- Removable end of an underwater electronics housing, through which every lead passes.
- Seat: a flange Ø125 with a Ø102 bore and six M3 threads on a Ø114 circle. At the bore's mouth is a recess Ø107.6, 1.6 mm deep, for a 2 mm O-ring.
- Nine M10 fittings: seven sockets, a depth sensor and a vent. Their threads are 14 mm long, with nuts 5 mm high and 16 across flats inside. The plugs on them are Ø15.
- One M14 tether connector, 17 mm long, with a nut 7 mm high.
- The tether brings 380 V. Its earth wire ends inside in an M3 ring tag, and the six cap screws carry the earth on to the flange.
- Pressure 1 MPa from outside; seawater.
- Made 150 times a year.

A flat disc is the simplest thing to drill and seal, so the cap is turned from a slice of 6061-T6 bar and hard-anodised.

It is 8 mm thick inside the bore: a 5 mm plate with a 3 mm pilot that centres it. An M10 fitting then keeps 14 − 8 = 6 mm for its 5 mm nut. The recess moves the cap's support out to a 54 mm radius. Under 1 MPa a plain disc would see 1.24 × 54² / 8² = 56 MPa there. Doubled for the holes, that is about 113 MPa, against a yield of about 240.

The tether connector sits in the middle and the nine ports on a Ø70 circle. They are 24 mm apart, which leaves 9 mm between plugs for fingers. Water pressure holds the cap shut, so six M3 screws are enough. The earth thread is blind, 5 mm deep from the inside, and opens no leak path. Hard anodising insulates, so this thread, a Ø7 seat round it and a Ø5 seat under each of the six screw heads are masked from it, and sealed with conductive paste at assembly. The heads are Ø5.5 and cover their seats, so no bare aluminium lies open to the seawater. The earth path to the flange is tested to 0.1 ohm after each closing.

The model, in build123d:

```python
"""Rear cap. The plate's face on the flange lies on z = 0, +z points out to the water, and +y is down as fitted.

DOWN and AFT are only names for -z and +y here.
"""

import math
from build123d import *

def chamfered(profile):
    """The points of a turned profile (diameter, z), with each corner (diameter, z, chamfer) broken."""
    points = []
    for k, (d, z, *size) in enumerate(profile):
        for other in (profile[k - 1], profile[k + 1]) if size else ():
            step = size[0] / math.hypot((other[0] - d) / 2, other[1] - z)
            points.append((d + (other[0] - d) * step, z + (other[1] - z) * step))
        points += [] if size else [(d, z)]
    return points


def half_section(outside, inside=()):
    """The face to revolve about z. Both profiles run toward +z."""
    points = list(dict.fromkeys(chamfered(outside) + chamfered(inside)[::-1]))
    return Face(Wire.make_polygon([(d / 2, 0, z) for d, z in points]))


def band(d0, d1, z0, z1):
    """The section of a plain ring or groove."""
    return half_section([(d1, z0), (d1, z1)], [(d0, z0), (d0, z1)])


def place(origin, z_dir=(0, 0, 1), x_dir=None):
    return Plane(origin=origin, z_dir=z_dir, x_dir=x_dir).location


def on_circle(diameter, count, first=0):
    turns = [math.radians(first + 360 * k / count) for k in range(count)]
    return [(diameter / 2 * math.cos(a), diameter / 2 * math.sin(a)) for a in turns]


DOWN = (0, 0, -1)
AFT = (0, 1, 0)
CLEAR = {2: 2.4, 2.2: 2.4, 2.5: 2.75, 3: 3.4, 4: 4.5, 5: 5.5, 10: 10.2, 14: 14.2}  # clearance holes
PITCH = {2: 0.4, 2.5: 0.45, 3: 0.5, 4: 0.7, 5: 0.8, 6: 1, 10: 1.5, 14: 1.5}
GLAND_M = 10
HULL_D = 125
FLANGE_BORE = 102
COVER_T, COVER_PILOT = 5, 3
COVER_OUTSIDE = [(0, -COVER_PILOT), (FLANGE_BORE - 0.1, -COVER_PILOT, 0.5), (FLANGE_BORE - 0.1, 0), (HULL_D, 0, 0.4), (HULL_D, COVER_T, 0.8), (0, COVER_T)]
COVER_HOLES = on_circle(114, 6, 15)
PORTS, TETHER_M = on_circle(70, 9, 90), 14  # the first port is the lowest
CAP_EARTH, EARTH_THREAD = place((-4, 19, -COVER_PILOT), DOWN, AFT), 5


def blind_thread(d, depth):
    """A tapped hole down from z = 0, with the drill's run-out and point under it."""
    core, drilled = d - PITCH[d], depth + 2 * PITCH[d]
    return half_section([(0, -drilled - 0.3 * core), (core, -drilled), (core, -depth), (d, -depth), (d, 0), (0, 0)])


def sink(section, places):
    """Cuts a hole of that section at each place of the part being built; a place's +z points out of the metal."""
    with Locations(*places):
        add(Solid.revolve(section, 360, Axis.Z), mode=Mode.SUBTRACT)


def turned(outside, inside=(), grooves=()):
    """Revolves the profile into the part being built, and cuts its outside grooves (root diameter, from, to)."""
    revolve(half_section(outside, inside), Axis.Z)
    for d, z0, z1 in grooves:
        revolve(band(d, 2 * d, z0, z1), Axis.Z, mode=Mode.SUBTRACT)


with BuildPart() as cap:
    turned(COVER_OUTSIDE)
    for d, holes in ((CLEAR[3], COVER_HOLES), (CLEAR[GLAND_M], PORTS), (CLEAR[TETHER_M], [(0, 0)])):
        with Locations(*holes):
            Hole(d / 2)
    sink(blind_thread(3, EARTH_THREAD), [CAP_EARTH])

result = cap.part
```
